Everything in a round robot vacuum of about 2.3 kg hangs on this base. The datum is the floor under its centre, with the front at -y. Wheels of 68 x 16 mm turn at x = ±119.5, y = 0. Their arms swing about y = -56.7, z = 34, in journals of 28 mm inboard and 8 mm outboard. A hood, screwed down over each wheel, holds the journals in. A caster with a 5.6 mm stem stands at y = -116. A brush deck, 150 x 44 mm, pivots on 4 mm pins at y = -32, z = 18. A lithium pack, 70 x 37 x 37 mm, goes in from below at y = -72.5. A dust bin 140 mm wide, and 208 mm behind y = 118.5, slides in from the rear up to y = 56. The shell around it is 316 mm inside, and in front a bumper moves in by 3 mm. The underside should clear the floor by 9 mm and ride up door thresholds. The robot backs onto a dock, over two rails 12.2 mm high at x = ±103 to ±110. 60,000 are made a year.

So many wells and seats in one piece mean an injection moulding, and the lithium pack calls for a flame-retardant, tough grade: PC-ABS V0.

The floor is 3 mm thick, since large openings for wheels, deck and bin weaken it, and ribs up to z = 21 tie the remains together. The rim climbs at about 45 degrees from 9 to 22 mm, so an edge lifts the robot instead of stopping it. The flange is 154.5 mm in radius in front, which leaves the bumper its 3 mm, and 157.6 mm behind.

The battery well has 3 mm walls, and its roof carries four posts for the main board. Walls round each wheel opening end at z = 34, on the arm's axis, as open half-saddles, so a finished wheel module drops in from above. The deck's pins drop into slots in the same way. Eight tubes take the shell's screws from below.

The part in FreeCAD (millimetres):

```python
"""Chassis."""

import math
import FreeCAD as App
import Part
from FreeCAD import Vector

WALL, DRAFT = 2.0, 0.6
LEAN = math.tan(math.radians(DRAFT))
PILOT, CLEAR, BOSS = 2.3, 3.2, 6.0  # for thread-forming screws 2.9
SMALL_PILOT = 1.75
SMALL_BOSS = 4.8
SIDES = (1, -1)
HEIGHT = 77.0
FLOOR, FLOOR_T, FLAT_R, DISH_R, FLANGE_Z = 9.0, 3.0, 132.4, 146.0, 22.4  # underside
FLOOR_TOP, FLANGE_TOP = FLOOR + FLOOR_T, FLANGE_Z + WALL
FLANGE_FRONT_R, FLANGE_REAR_R = 154.5, 157.6
FLOOR_RIB_Z, FLOOR_RIBS = 21.0, [(38, 90.4, -75, -73.4), (38, 90.4, -57.5, -55.9), (18.5, 63, -117.6, -116), (0, 46, -22, -20.4), (30, 31.6, -51, -21), (54, 55.6, -117, -57), (31, 90.4, 45.8, 47.4), (117.2, 118.8, 38, 78)]
CHANNEL, CHANNEL_Z = (97.0, 118.0, 33.0, 112.0), 13.5  # behind each wheel, so that the floor passes over the dock's rails
ROOF = 72.0
SPLIT = 2.0
SHELL_SCREWS = [(s * x, y) for x, y in ((36, -130), (124, -70), (140, 14), (106, 97)) for s in SIDES]
SHELL_TUBE_Z = 58.0
BUMPER_TRAVEL = 3.0
STRIP_SCREW_R = 156.2
STRIP_ANGLES = (-78, -40, -10, 10, 40, 78)
STRIP_POST = (150.5, -14.0)
STRIP_POST_L = 6.0
BUMPER_SPRING_X, BUMPER_SPRING_Z, BUMPER_SPRING_Y, BUMPER_SPRING_L = 50.0, 30.0, -147.5, 13.5
FLAG_X = 68.0
FLAG_Z = 29.0
BUMP_SENSOR_SCREW_Y = -121.0
WHEEL_D = 68.0
AXLE_Z = WHEEL_D / 2
WHEEL_M = 0.6
WHEEL_PINION = 13
WHEEL_GEAR = 50
WHEEL_STEP = WHEEL_M * (WHEEL_PINION + WHEEL_GEAR) / 2
ARM, DROP = 3 * WHEEL_STEP, 26.0
CASE_X = 93.0
CASE_END_R = 14.4
CASE_R = 18.2
SLEEVE_D = 28.4
TRUNNION_D = 8.0
WELL = [(91.5, -72.5), (111, -72.5), (111, -41), (129.5, -41), (129.5, 37), (91.5, 37)]
HOUSING_EARS = [(135.5, -28), (110, 43), (118.6, -62.5)]
BRUSH_X = 94.0
BRUSH_Y = -94.0
BRUSH_M, BRUSH_PINION, BRUSH_GEAR = 0.5, 10, 56
BRUSH_STEP = BRUSH_M * (BRUSH_PINION + BRUSH_GEAR) / 2
BRUSH_CASE_Z, BRUSH_CASE_H, BRUSH_EARS = 24.6, 8.0, [(11, 19.5), (11, -19.5), (-16.5, 0)]
DECK_PIVOT_Y = -32.0
DECK_PIVOT_Z = 18.0
DECK_PIN_D = 4.0
CAP_X = 61.0
CAP_SCREW_Y = -38.0
THROAT_HALF = 25.0
THROAT_Z0 = 20.0
CASTER_Y = -116.0
CASTER_WELL_R = 17.5
CASTER_ROOF = 26.0
STEM_D = 5.6
STEM_TOP = 38.0
BATTERY_Y, BATTERY, DOOR_SCREW_X = -72.5, (70.0, 37.0, 37.0), 43.0
BATTERY_ROOF = FLOOR_TOP + BATTERY[2] + 0.6
MAIN_BOARD_Z = 56.0
MAIN_BOARD_HOLES = [(s * 32, y) for s in SIDES for y in (-87, -58)]
EYE_BOARD, EYE_T, EYE_X = (20.0, 11.0), 1.0, 4.5  # emitter and receiver stand so far to each side of a light wall
CLIFFS, CLIFF_Z, PANE_Z, PANE = [(0, -141.5), (127.5, -51), (-127.5, -51)], 29.0, 25.0, (6.6, 6.8, 1.0)
CARD = (18.0, 14.0)
MASK_W = 8.6
HOMING_X = -86.0
HOMING_Y = 101.0
HOMING_Z = 50.0
PAD_X, PAD_Y, PAD_Z, PAD_SIZE, PAD_T = 88.0, 72.0, 8.9, (16.0, 22.0), 0.4
MAIN_SWITCH, MAIN_SWITCH_Z, ROCKER = (-107.5, 62.0), 19.0, (13.0, 19.2)
PUMP_X = -45.0
PUMP_Y = 43.4
PUMP_Z = 63.0
PUMP_HEAD = (15.0, 17.6, 7.2)
BIN_Y = 56.0
BIN_HALF = 70.0
WING_Y = 118.5
BLOWER_Y = 84.0
BLOWER_PLATE_X = 73.0


def rect(x0, x1, y0, y1, r=0.0):
    return poly([(x0, y0), (x1, y0), (x1, y1), (x0, y1)], r)


def about(at, w, h, r=0.0):
    return rect(at[0] - w / 2, at[0] + w / 2, at[1] - h / 2, at[1] + h / 2, r)


def slot(a, b, w):
    return belt((*a, w / 2), (*b, w / 2))


def poly(corners, r=0.0):
    """A polygon with rounded corners: a function that draws its wire at a height z, grown by some amount."""
    turning = sum(a[0] * b[1] - a[1] * b[0] for a, b in zip(corners, [*corners[1:], corners[0]]))
    points = [Vector(x, y, 0) for x, y in (corners if turning > 0 else corners[::-1])]

    def outline(z, by=0.0):
        bends = []
        for a, b, c in zip([points[-1], *points[:-1]], points, [*points[1:], points[0]]):
            u, v = (b - a).normalize(), (c - b).normalize()
            half_turn = u.getAngle(v) / 2
            inward = (v - u).normalize()  # to the centre of the rounding
            grow = by if u.cross(v).z > 0 else -by
            radius = max(r + grow, 0.0) if r else 0.0
            corner = b + Vector(0, 0, z) - inward * (grow / math.cos(half_turn))
            reach = radius * math.tan(half_turn)
            bends.append((corner - u * reach, corner + inward * (radius / math.cos(half_turn) - radius), corner + v * reach, radius))
        edges = []
        for k, (start, middle, end, radius) in enumerate(bends):
            edges.append(Part.makeLine(bends[k - 1][2], start))
            if radius:
                edges.append(Part.Arc(start, middle, end).toShape())
        return Part.Wire(edges)

    return outline


def polar(r, angle, at=(0, 0)):
    return at[0] + r * math.cos(math.radians(angle)), at[1] + r * math.sin(math.radians(angle))


def belt(*circles):
    """The outline of a belt round circles (x, y, r), which are given anticlockwise."""
    pairs = list(zip(circles, [*circles[1:], circles[0]]))
    normals = [math.degrees(math.atan2(b[1] - a[1], b[0] - a[0]) - math.acos((a[2] - b[2]) / math.dist(a[:2], b[:2]))) for a, b in pairs]

    def outline(z):
        edges = []
        for k, (a, b) in enumerate(pairs):
            sweep = (normals[k] - normals[k - 1]) % 360
            start, middle, end = [Vector(*polar(a[2], normals[k - 1] + part * sweep, a), z) for part in (0, 0.5, 1)]
            edges.append(Part.Arc(start, middle, end).toShape())
            edges.append(Part.makeLine(end, Vector(*polar(b[2], normals[k], b), z)))
        return Part.Wire(edges)

    return outline


def prism(outline, start, end, slope=DRAFT):
    """An outline extruded upright from start to end, narrowing by the draft."""
    if not slope:
        return Part.Face(outline(start)).extrude(Vector(0, 0, end - start))
    narrowing = abs(end - start) * math.tan(math.radians(slope))
    return Part.makeLoft([outline(start), outline(end, -narrowing)], True, True)


def pins(places, d, start, end, slope=DRAFT):
    """Discs extruded upright from start to end, narrowing by the draft."""
    length, way = abs(end - start), Vector(0, 0, math.copysign(1, end - start))
    if not slope:
        return [Part.makeCylinder(d / 2, length, Vector(x, y, start), way) for x, y in places]
    narrowing = length * math.tan(math.radians(slope))
    return [Part.makeCone(d / 2, d / 2 - narrowing, length, Vector(x, y, start), way) for x, y in places]


def pilots(places, d, start, end):
    """Cored holes for thread-forming screws, which enter at the start."""
    return pins(places, d + 0.1, start, end)


def both(places):
    return [(s * x, y) for s in SIDES for x, y in places]


def ahead(r, angle):
    return polar(r, angle - 90)


def card_posts(y):
    """Two posts with a slot between them hold the homing board."""
    return [about((HOMING_X + s * (CARD[0] / 2 + 0.3), y), 2.6, 4) for s in SIDES]


def card_slot(y, z):
    return prism(about((HOMING_X, y), CARD[0] + 0.5, EYE_T + 0.45), z + CARD[1] / 2, z - CARD[1] / 2)


def dish(t):
    profile = [(0, 0), (0, FLOOR + t * FLOOR_T / WALL), (FLAT_R - 0.6 * t, FLOOR + t * FLOOR_T / WALL), (DISH_R - 0.4 * t, FLANGE_Z + t), (260, FLANGE_Z + t), (260, 0), (0, 0)]
    return Part.Face(Part.makePolygon([Vector(0, r, z) for r, z in profile])).revolve(Vector(0, 0, 0), Vector(0, 0, 1), 360)


def underside(t):
    """The air under the chassis with its wells and screw tubes, grown by t; by more at the floor and round the battery."""
    deep = t * FLOOR_T / WALL
    return dish(t).multiFuse([
        prism(about((0, BATTERY_Y), BATTERY[0] + 1.8 + 2 * deep, BATTERY[1] + 1.8 + 2 * deep, 1 + deep), FLOOR, BATTERY_ROOF + deep),
        prism(door_outline(0.3 + t), FLOOR, FLOOR_TOP + t, 0),
        *pins([(0, CASTER_Y)], 2 * (CASTER_WELL_R + t), FLOOR, CASTER_ROOF + t),
        *pins(SHELL_SCREWS, 7.6 + 1.4 * t, FLOOR, SHELL_TUBE_Z - WALL + t),
        *(prism(about(p, EYE_BOARD[0] - 1 + 2 * t, EYE_BOARD[1] - 1 + 2 * t, 0.5 + t), FLOOR, PANE_Z - WALL + t) for p in CLIFFS),
        *channels(t),
        prism(about(MAIN_SWITCH, ROCKER[0] + 4 + 2 * t, ROCKER[1] + 4 + 2 * t, 1.5 + t), FLOOR, MAIN_SWITCH_Z + t),
    ])


def channels(t):
    x0, x1, y0, y1 = CHANNEL
    return [prism(rect(s * (x0 - t), s * (x1 + t), y0 - t, y1 + t, 1), FLOOR, CHANNEL_Z + t) for s in SIDES]


def door_outline(by=0.0):
    return about((0, BATTERY_Y), 2 * (DOOR_SCREW_X + 4.5 + by), BATTERY[1] + 5 + 2 * by, 4 + by)


def battery_notch():
    return prism(about((0, BATTERY_Y + BATTERY[1] / 2), 12, 10, 1.5), BATTERY_ROOF + 4, BATTERY_ROOF - 6.5)


def drop_stop_y():
    """The floor's edge that the wheel case meets at the end of its drop."""
    normal = math.radians(270 - DROP) - math.asin((CASE_R - CASE_END_R) / WHEEL_STEP)
    return -ARM + (CASE_END_R - (FLOOR_TOP - AXLE_Z) * math.sin(normal)) / math.cos(normal)


def well_outline(by):
    well = poly(WELL, 1.2)
    return lambda z, more=0.0: well(z, by + more)


def ear_roots():
    """Where the screw bosses of a wheel well, and the ears of its hood, join the wall."""
    return (130, HOUSING_EARS[0][1]), (HOUSING_EARS[1][0], 38), (112, HOUSING_EARS[2][1])


def saddle_pads():
    return [about((CASE_X - 3.3, -ARM), 3.4, SLEEVE_D + 6), about((112.8, -ARM), 3.6, TRUNNION_D + 8)]


def saddles(s):
    return [Part.makeCylinder(SLEEVE_D / 2, CASE_X - 86, Vector(s * 86, -ARM, AXLE_Z), Vector(s, 0, 0)),
            Part.makeCylinder((TRUNNION_D + 0.4) / 2, 5.2, Vector(s * 110, -ARM, AXLE_Z), Vector(s, 0, 0))]


def on_floor(solid):
    """A solid cut off within the thickness of the floor."""
    return solid.cut([dish(WALL / 2), *channels(WALL / 2)])


def rib(outline, top):
    """A wall that stands on the floor; the outline is its section at the top."""
    return on_floor(prism(outline, top, FLOOR + 0.5, -DRAFT))


def boss(d, at, top):
    """A round boss that stands on the floor, with its diameter at the top."""
    return on_floor(pins([at], d, top, FLOOR + 0.5, -DRAFT)[0])


def brush_posts():
    return both([(BRUSH_X - 2 * BRUSH_STEP + x, BRUSH_Y + y) for x, y in BRUSH_EARS])


def cliff_eyes():
    return [(x + s * EYE_X, y) for x, y in CLIFFS for s in SIDES]


bay, plate_x = BIN_HALF + 1.2, BLOWER_PLATE_X + WALL / 2
front = Part.makeCylinder(FLANGE_FRONT_R, HEIGHT - FLOOR, Vector(0, 0, FLOOR))
rear = Part.makeCylinder(FLANGE_REAR_R, HEIGHT - FLOOR, Vector(0, 0, FLOOR))
rear = rear.common(Part.makeBox(340, 170 - SPLIT - 1, HEIGHT - FLOOR, Vector(-170, SPLIT + 1, FLOOR)))
chassis = front.fuse(rear).common(underside(WALL)).cut(underside(0))

well = prism(well_outline(1.8), AXLE_Z, FLOOR + 0.5, -DRAFT).cut(prism(well_outline(0), AXLE_Z, FLOOR + 0.5))
wing = prism(rect(bay + 0.5, 152, WING_Y - 3, WING_Y - 1.6), ROOF - 0.4, FLOOR + 0.5, -DRAFT)
wing = wing.common(pins([(0, 0)], 2 * FLANGE_REAR_R - 3, ROOF - 0.4, FLOOR + 0.5, -DRAFT)[0])
side = [on_floor(well), *(rib(s, AXLE_Z) for s in saddle_pads()), *(boss(BOSS, p, AXLE_Z) for p in HOUSING_EARS),
        *(boss(BOSS, p, BRUSH_CASE_Z + BRUSH_CASE_H - WALL) for p in brush_posts()[:3]), boss(SMALL_BOSS, (FLAG_X, BUMP_SENSOR_SCREW_Y), FLAG_Z),
        rib(about((CAP_X, DECK_PIVOT_Y), 3.6, DECK_PIN_D + 5), DECK_PIVOT_Z + 2.2), boss(BOSS, (CAP_X, CAP_SCREW_Y), DECK_PIVOT_Z + 2.2),
        on_floor(wing)]
seat = BUMPER_SPRING_Y + BUMPER_SPRING_L
side += [rib(about((BUMPER_SPRING_X, seat + 0.9), 10, 1.6), BUMPER_SPRING_Z + 4), *(rib(about((BUMPER_SPRING_X + s * 4.3, seat - 2), 1.4, 6), BUMPER_SPRING_Z + 3) for s in SIDES)]
side += [rib(rect(*span), FLOOR_RIB_Z) for span in FLOOR_RIBS]
side += [rib(about(((x + u) / 2, (y + v) / 2), abs(x - u) or BOSS - 1, abs(y - v) or BOSS - 1), AXLE_Z) for (x, y), (u, v) in zip(HOUSING_EARS, ear_roots())]
chassis = chassis.fuse(side + [s.mirror(Vector(0, 0, 0), Vector(1, 0, 0)) for s in side]).removeSplitter()

chassis = chassis.fuse([rib(rect(-bay - 1, -BIN_HALF - 0.05, y - 0.7, y + 0.7), 45) for y in (BLOWER_Y - 20, BLOWER_Y + 20)])  # hold the bin against the blower's seal
y0, y1, y2 = BIN_Y - 5, BIN_Y - 3.6, WING_Y - 1.6
walls = poly([(-bay - 1.9, y0), (bay - 4, y0), (bay - 4, y1), (-bay - 0.5, y1), (-bay - 0.5, y2), (-bay - 1.9, y2)])
low_walls = poly([(bay - 5, y0), (bay + 5.2, y0), (bay + 5.2, y1), (bay + 1.4, y1), (bay + 1.4, y2), (bay + 0.2, y2), (bay + 0.2, y1), (bay - 5, y1)])
chassis = chassis.fuse([rib(walls, ROOF - 0.4), rib(low_walls, 20)])
chassis = chassis.fuse(rib(about((plate_x + 1.8, BLOWER_Y - 8), 1.2, 36), 17))
chassis = chassis.fuse([prism(about(p, EYE_BOARD[0] + 2.6, EYE_BOARD[1] + 2.6, 2.3), PANE_Z - 1, CLIFF_Z + EYE_T) for p in CLIFFS])  # heads of the drop sensors
chassis = chassis.fuse([rib(post, HOMING_Z + CARD[1] / 2) for post in (*card_posts(HOMING_Y - EYE_T / 2), about((-bay - 3, HOMING_Y - EYE_T / 2), 4, 3.4))])
half, under = PUMP_HEAD[0] / 2 + 0.25, PUMP_Z - PUMP_HEAD[1] / 2
cheek = [(half - 1.4, PUMP_Y - 1.5), (half + 1.2, PUMP_Y - 1.5), (half + 1.2, BIN_Y - 4), (half, BIN_Y - 4), (half, PUMP_Y - 0.3), (half - 1.4, PUMP_Y - 0.3)]
cradle = [poly([(PUMP_X + s * x, y) for x, y in cheek]) for s in SIDES]
chassis = chassis.fuse([*(rib(c, PUMP_Z + 4) for c in cradle), rib(rect(PUMP_X - 0.6, PUMP_X + 0.6, PUMP_Y, BIN_Y - 4), under)])  # cradle of the air pump
chassis = chassis.fuse(pins(both([(DOOR_SCREW_X, BATTERY_Y)]), BOSS, FLOOR_TOP + 1, FLOOR_TOP + WALL, 0))
chassis = chassis.fuse([*pins(both([(DOOR_SCREW_X, BATTERY_Y)]), BOSS, FLOOR_TOP + WALL, FLOOR_TOP + 8),
                        *pins(MAIN_BOARD_HOLES, BOSS, BATTERY_ROOF + 1, MAIN_BOARD_Z),
                        *pins([(0, CASTER_Y)], STEM_D + 4.4, CASTER_ROOF + 1, STEM_TOP - 0.3)])
chassis = chassis.removeSplitter()

# openings: wheels, brush deck, bin, sensors, leads and the bumper's guides
stop = drop_stop_y()
chassis = chassis.cut(prism(door_outline(0.3), FLOOR, FLOOR_TOP, 0))
for s in SIDES:
    wheel = poly([(s * x, y) for x, y in [(92, stop), (110.4, stop), (110.4, -40.5), (129, -40.5), (129, 36.5), (92, 36.5)]], 1)
    chassis = chassis.cut(prism(wheel, FLOOR - 1, FLOOR_TOP + 6, 0))
    chassis = chassis.cut(saddles(s))
    pivot = prism(slot((DECK_PIVOT_Y, DECK_PIVOT_Z), (DECK_PIVOT_Y, DECK_PIVOT_Z + 6), DECK_PIN_D + 0.3), s * (CAP_X - 3), s * (CAP_X + 3), 0)
    chassis = chassis.cut(pivot.rotated(Vector(0, 0, 0), Vector(1, 1, 1), 120))  # x, y, z become y, z, x
chassis = chassis.cut(prism(rect(-89.2, 83, -17, 41, 2), FLOOR - 1, FLOOR_TOP + 1, 0))
chassis = chassis.cut(prism(poly([(-64.5, BIN_Y + 5), (64.5, BIN_Y + 5), (64.5, 108), (bay - 0.4, 108), (bay - 0.4, WING_Y - 0.8), (150, WING_Y - 0.8), (150, 170), (-150, 170), (-150, WING_Y - 0.8), (0.4 - bay, WING_Y - 0.8),
                                  (0.4 - bay, 108), (-64.5, 108)]), FLOOR - 1, FLANGE_TOP + 1, 0))
chassis = chassis.cut([prism(rect(-THROAT_HALF - 3.4, THROAT_HALF + 3.4, BIN_Y - 7, BIN_Y - 1), ROOF, THROAT_Z0 - 2.4),
                       prism(about((HOMING_X, WING_Y - 2), MASK_W + 2 * (ROOF - HOMING_Z) * LEAN, 8), ROOF, HOMING_Z - 4),
                       card_slot(HOMING_Y - EYE_T / 2, HOMING_Z)])
chassis = chassis.cut(prism(about((PUMP_X, BIN_Y - 4), 4, 4), ROOF, PUMP_Z - 2))
chassis = chassis.cut([prism(about(p, EYE_BOARD[0] + 0.3, EYE_BOARD[1] + 0.3, 1), CLIFF_Z, CLIFF_Z + EYE_T, 0) for p in CLIFFS])
chassis = chassis.cut([prism(about(p, PANE[0] + 0.25, PANE[1] + 0.25, 0.5), CLIFF_Z, PANE_Z) for p in cliff_eyes()])
chassis = chassis.cut([prism(about(p, PANE[0] - 1.2, PANE[1] - 1.2, 0.5), PANE_Z, PANE_Z - WALL, 0) for p in cliff_eyes()])
chassis = chassis.cut([*pins(both([(BRUSH_X, BRUSH_Y)]), 10.2, FLOOR - 1, FLOOR_TOP + 6, 0),
                       *pins(both([(PAD_X, PAD_Y - PAD_SIZE[1] / 2 - 0.6)]), 6, FLOOR - 1, FLOOR_TOP + 6, 0)])
chassis = chassis.cut([prism(about(p, PAD_SIZE[0] + 0.3, PAD_SIZE[1] + 0.3, 2), FLOOR, PAD_Z + PAD_T, 0) for p in both([(PAD_X, PAD_Y)])])
chassis = chassis.cut([prism(about(MAIN_SWITCH, *ROCKER), MAIN_SWITCH_Z, MAIN_SWITCH_Z + WALL, 0),
                       *pins([(0, CASTER_Y)], STEM_D + 0.36, CASTER_ROOF - 1, STEM_TOP),
                       battery_notch()])
notches = []
for p in (ahead(STRIP_SCREW_R, a) for a in STRIP_ANGLES):
    notches += [slot(p, (p[0], p[1] + BUMPER_TRAVEL), SMALL_BOSS + 0.5), belt((*p, SMALL_BOSS / 2 + 0.3), (p[0], p[1] - 30, SMALL_BOSS / 2 + 0.9))]
notches += [about((x, y + BUMPER_TRAVEL / 2), 3.5, STRIP_POST_L + 0.04 + BUMPER_TRAVEL, 1.2) for x, y in both([STRIP_POST])]
chassis = chassis.cut([prism(notch, FLANGE_Z - 1, FLANGE_TOP + 1, 0) for notch in notches])

# screw holes
chassis = chassis.cut(pins(SHELL_SCREWS, CLEAR, SHELL_TUBE_Z - 3, SHELL_TUBE_Z + 1, 0))
chassis = chassis.cut([*pilots(both(HOUSING_EARS), PILOT, AXLE_Z, AXLE_Z - 15),
                       *pilots(brush_posts(), PILOT, BRUSH_CASE_Z + BRUSH_CASE_H - WALL, FLOOR_TOP + 3),
                       *pilots(both([(CAP_X, CAP_SCREW_Y)]), PILOT, DECK_PIVOT_Z + 2.2, FLOOR_TOP - 0.4),
                       *pilots(both([(FLAG_X, BUMP_SENSOR_SCREW_Y)]), SMALL_PILOT, FLAG_Z, FLAG_Z - 9),
                       *pilots(both([(DOOR_SCREW_X, BATTERY_Y)]), PILOT, FLOOR_TOP, FLOOR_TOP + 9),
                       *pilots(MAIN_BOARD_HOLES, SMALL_PILOT, MAIN_BOARD_Z, BATTERY_ROOF + 0.9)])

result = chassis.removeSplitter()
Part.show(result)
```
